Two over-centre latches pull the lid of an outdoor wall box onto its seal. In each latch a pair of these parts, one at either side, joins the moulded handle to the lid.

- It turns on a 3 mm pin fixed in the lid and on a 3 mm rivet through the handle. The two axes are parallel and 11.24 mm apart.
- Between the lid's lug and the side of the handle there is a space of 1.7 mm.
- A wall of the lid comes within 4.7 mm of the pin's axis, and the part swings through 90° beside it.
- The seal pulls each latch with about 45 N, shared by the pair. The pull is higher for a moment as the latch passes dead centre.
- It sits outside the seal, in rain and damp.
- Yearly need: 120,000.

The latched handle pulls the rivet toward the lid's pin, so this is a short strut, pressed between the two, in a narrow gap. A flat piece of strip does the job. I blank it from 1.2 mm stainless steel 304, which leaves 0.5 mm of the 1.7 mm space as play and needs no coating against rain.

The holes are 3.1 mm, for free turning on 3 mm pins. Round ends of 3.2 mm radius clear the lid's wall by 1.5 mm at every angle. They leave 1.65 mm of metal beside each hole, more than the strip's thickness, so the holes can be punched cleanly.

Strength doesn't set the size. Half of 45 N on the full section between the holes gives 22.5 / (6.4 x 1.2) = 3 MPa, and on the wall of a hole 22.5 / (3 x 1.2) = 6 MPa. Euler's load for the strip between its pins is π² x 193,000 x (6.4 x 1.2³ / 12) / 11.24² = about 14,000 N, but that would be 1,800 MPa. So short a strut yields before it buckles, at about 205 x 6.4 x 1.2 = 1,600 N. Even several times 45 N at dead centre stays far below the steel's yield point.

Both ends are alike and the piece is flat, so one die serves all four places and it can't be fitted the wrong way round.

CAD program (CadQuery, mm):

```python
"""Latch link."""

from math import dist
import cadquery as cq

PIN_HOLE = 3.1
LINK_PIN, LINK_RIVET, LINK_R, LINK_T = (83.5, 8.5), (81.2, 19.5), 3.2, 1.2  # the pull passes 2.2 inside the pin, past dead centre
LINK_L = dist(LINK_PIN, LINK_RIVET)

link = (
    cq.Workplane("XY")
    .slot2D(LINK_L + 2 * LINK_R, 2 * LINK_R)
    .rarray(LINK_L, 1, 2, 1)
    .circle(PIN_HOLE / 2)
    .extrude(LINK_T)
)

result = link
```
